- Visible top cover between two tray decks of a guided vehicle, round the foot of a robot arm.
- Datum: centre of the arm's base plate, x across the vehicle, z = 0 on the plate's top.
- Base plate: 360 x 348 mm, with M5 threads at x = ±160, y = ±150.
- An arm pad of 260 x 240 mm rises through the middle.
- The decks begin at y = ±176. Side panels, outer faces at x = ±400, end at z = -25.
- Grommets: for a 50 mm hole at (-250, -20); for 26 mm holes at (-335, -70), (-335, 60) and (335, 0). All suit a 2 mm wall.
- Antenna with an M12 stud at (250, 0).
- People wipe it, touch it and lean on its outer edges.
- 50 a year.

The cover closes a wide gap and is touched daily, so I use bare 304 stainless sheet: no paint to wear off beside the trays. At 50 a year it is laser-cut and folded, with no tool of its own.

It is one 2 mm sheet, 800 across and 344 wide, which leaves 4 mm to each deck. Both ends fold down with a 3 mm inside radius, flush with the side panels, and reach the panels' top edges. A hand leaning on an outer edge therefore presses on the panel and does not bend the 220 mm of sheet beyond the base plate.

The window is 262 x 242, so the pad has 1 mm all round. Four 5.5 mm holes take the screws. The grommet holes follow the given sizes, and the antenna gets 12.2. All long cut edges are broken by 0.25, because hands meet them.

The part in FreeCAD (millimetres):

```python
"""Bridge cover. Here z is measured from the floor: the top of the arm's base plate, z = 0 in the brief, lies at z = 558."""

import FreeCAD as App
import Part
from FreeCAD import Vector

WIDTH = 800
SHEET = 2
BEND_RADIUS = 3
EDGE_BREAK = 0.25  # brushed on the long cut edges, which a hand meets
SIDE = WIDTH / 2
PANEL_Z = (100, 533)
FRAME_Z = (45, PANEL_Z[1])
ARM_PLATE = (360, 348, 25)
BRIDGE_W, BRIDGE_Z, BRIDGE_SCREWS = 344, FRAME_Z[1] + ARM_PLATE[2], (320, 300)
HOSE_HOLES = [(-250, -20, 50), (-335, -70, 26), (-335, 60, 26)]
SENSOR_HOLE, ANTENNA_X = (335, 0, 26), 250
PAD = (260, 240, 77)
CLEAR = {3: 3.4, 4: 4.5, 5: 5.5, 6: 6.6, 8: 9, 10: 11}


def corners_of(w, h):
    return [(i * w / 2, k * h / 2) for i in (-1, 1) for k in (-1, 1)]


def centred_box(x, y, z):
    """A box centred in x and y, between a pair of heights."""
    return Part.makeBox(x, y, z[1] - z[0], Vector(-x / 2, -y / 2, z[0]))


def block(x, y, z, radius):
    """A centred block, its upright edges rounded."""
    box = centred_box(x, y, z)
    return box.makeFillet(radius, [e for e in box.Edges if e.BoundBox.ZLength > (z[1] - z[0]) / 2])


def bend_block(x, y, z, radius):
    """A centred block, its two top edges along y rounded."""
    box = centred_box(x, y, z)
    bends = [e for e in box.Edges
             if e.BoundBox.YLength > y / 2 and abs(e.CenterOfMass.z - z[1]) < 0.01]
    return box.makeFillet(radius, bends)


def break_edges(part, size):
    """Chamfers the long square edges of the cut piece, and the arcs that run on from them."""
    edges = []
    for e in part.Edges:
        if not isinstance(e.Curve, (Part.Line, Part.LineSegment)) or e.Length <= 2 * SHEET:
            continue
        # the full-width lines above the lower rims are where the bends run out smoothly
        if abs(e.Length - BRIDGE_W) < 0.01 and e.CenterOfMass.z > FRAME_Z[1] + 0.01:
            continue
        edges.append(e)
    return part.makeChamfer(size, edges)


top = BRIDGE_Z + SHEET
outside = bend_block(WIDTH, BRIDGE_W, (FRAME_Z[1], top), BEND_RADIUS + SHEET)
inside = bend_block(WIDTH - 2 * SHEET, BRIDGE_W, (FRAME_Z[1], BRIDGE_Z), BEND_RADIUS)
part = outside.cut(inside)
part = part.cut(block(PAD[0] + 2, PAD[1] + 2, (BRIDGE_Z, top), 2)).removeSplitter()
part = break_edges(part.Solids[0], EDGE_BREAK)

holes = [(x, y, CLEAR[5]) for x, y in corners_of(*BRIDGE_SCREWS)]
holes += [*HOSE_HOLES, SENSOR_HOLE, (ANTENNA_X, 0, 12.2)]
part = part.cut([Part.makeCylinder(d / 2, SHEET, Vector(x, y, BRIDGE_Z)) for x, y, d in holes])

result = part.removeSplitter()
Part.show(result)
```
